A small remote-controlled vehicle has a front cross beam of 50 x 50 mm square tube. At each end of the beam, this part carries the two lugs that hold a steered wheel's kingpin.

Heights are from the beam's centreline:
- The beam ends square against the part's inner face.
- Both lugs are 10 mm thick and 44 mm wide, centred on the beam fore and aft, and welded to the outer face. The lower one spans 54 to 64 mm below the centreline, the upper one 25 to 35 mm above it.
- The body's sheet side wall stands 2 mm or more inside the part's inner face, and is cut away round the beam. The front edge of this opening is 31 mm forward of the beam's centreline, its top edge 33 mm above it. The part covers the opening in front of the beam and over it; behind the beam it stays open for the steering linkage.
- The wheel makes the lower lug push or pull square to the part with up to 2.1 kN.
- Nothing may hang more than 75 mm below the centreline, for ground clearance.
- It works outdoors in mud and water.
- 160 are needed a year.

The lower lug decides the thickness. It sits 34 mm below the beam's lower face, so 2.1 kN bends the plate there with 71 N m. Across 52 mm of width, a 10 mm plate sees 71,000 / (52 x 10² / 6) = 82 MPa. At 6 mm it would be 228 MPa, right at the yield of S235, with nothing left for a kerb.

A flat plate cut on the laser is enough: no bends and no holes, because everything is welded to it. It also closes the end of the beam.

The lower part is 52 wide, which leaves 4 mm beside each lug for the weld, and it ends 4 mm under the lower lug for the same reason. That is 68 mm below the centreline, inside the limit. From 21 mm below the beam's centreline upward, the plate reaches 62 mm forward of that centreline, and it ends 57 mm above it. So it overlaps the front edge of the body's opening by 31 mm and the top edge by 24 mm, and shields it from the wheel's mud. All corners have a radius of 5. It is painted grey after the frame is welded.

CAD program (FreeCAD, mm):

```python
"""Yoke plate, drawn flat: x runs to the rear from the beam's centreline, y up from the ground. The centreline is at y = 175."""

import FreeCAD as App
import Part
from FreeCAD import Vector

FLOOR_Z = 150
BEAM = 50
BARREL_L = 72
BARREL_Z = 125
YOKE_T = 10
YOKE_FRONT = 62
YOKE_TOP = 232
LUG_T = 10
BUSH_FLANGE = 3
END_PLAY = 1
LUG_ZS = (BARREL_Z - BUSH_FLANGE - END_PLAY - LUG_T, BARREL_Z + BARREL_L + BUSH_FLANGE)

half, low = BEAM / 2 + 1, LUG_ZS[0] - 4
points = [(half, low), (half, YOKE_TOP), (-YOKE_FRONT, YOKE_TOP), (-YOKE_FRONT, FLOOR_Z + 4), (-half, FLOOR_Z + 4), (-half, low)]
outline = Part.makePolygon([Vector(x, y, 0) for x, y in points + points[:1]])
plate = Part.Face(outline).extrude(Vector(0, 0, YOKE_T))
corners = [e for e in plate.Edges if e.BoundBox.ZLength > YOKE_T / 2]
plate = plate.makeFillet(5, corners)

result = plate
Part.show(result)
```
